Job: let a robot's front swing arm turn in its side plate without lubrication, and locate it endwise. Two per robot, 20 a year.

Distances run outward from the plate's inner face, in mm.
- The plate has a 14.00 bore from 0 to 3.9, in a boss 18 across.
- An aluminium pivot sleeve, 11.92 outside, turns in the bush.
- The sleeve's gear, 26 across, ends at −1.1.
- The arm's socket, 17 across, begins at +4.4.
- With no bush in the way, an arm pushed inward stops after 0.45, when the drive gear on the wheel's axle meets the frame's bush.
- The arm swings through 160° at up to 350° a second.
- If the drive stalls against the arm's stop, tooth and stop forces add up to 700 N across the bush for a second.
- Dry rooms with some carpet fluff.

Acetal runs dry against a metal sleeve, and 20 small rings a year suit a lathe.

The bush fills the space between gear and arm: from −1.0 to +4.3 mm, 5.3 mm in all. That leaves 0.1 mm at each end, so its two faces also hold the arm endwise.

The bore is 12 mm, 0.08 mm over the sleeve. The outside is 14.05 mm, a 0.05 mm press in the plate. Even if the bore closes by that whole amount, 0.03 mm of clearance remains.

The plate backs the bush over 3.9 mm of its length. At stall the pressure there is 700 N / (12 × 3.9 mm) = 15 MPa, far below acetal's strength of about 65 MPa.

A flange 17 mm across and 1 mm thick seats on the plate's inner face. It takes the gear's thrust, so the press fit doesn't have to. A push inward on the arm meets the bush's other end, where only the press fit holds it. If that slips, the drive gear stops the arm after 0.45 mm in all, and the next pull outward seats the flange again. The other end has a 0.3 mm chamfer to start it in the bore.

The part in CadQuery (millimetres):

```python
"""Front pivot bush.

z = 0 is the flange's free face, at -1.0 from the plate's inner face, and z runs outward.
ARM_X and SLEEVE_GEAR_X count from the robot's middle.
"""

import cadquery as cq

ARM_X = 44.5  # inner face of a front arm
ARM_FACE = 5
SLEEVE_GEAR_X = 30
SOCKET_L = 4
SLEEVE_D = 12
PIVOT_BUSH_D, PIVOT_FLANGE_D, PIVOT_FLANGE_T, PIVOT_TIGHT = 14, 17, 1, 0.05
END_PLAY = 0.1
PIVOT_BUSH_X = SLEEVE_GEAR_X + ARM_FACE + END_PLAY


def bush_length(out):
    return ARM_X + out - SOCKET_L - END_PLAY - PIVOT_BUSH_X


out = 0

flange = cq.Workplane("XY").circle(PIVOT_FLANGE_D / 2).extrude(PIVOT_FLANGE_T)

bush = (
    cq.Workplane("XY")
    .circle((PIVOT_BUSH_D + PIVOT_TIGHT) / 2)
    .extrude(bush_length(out))
    .faces(">Z")
    .edges()
    .chamfer(0.3)
    .union(flange)
    .faces(">Z")
    .workplane()
    .hole(SLEEVE_D)
)

result = bush
```
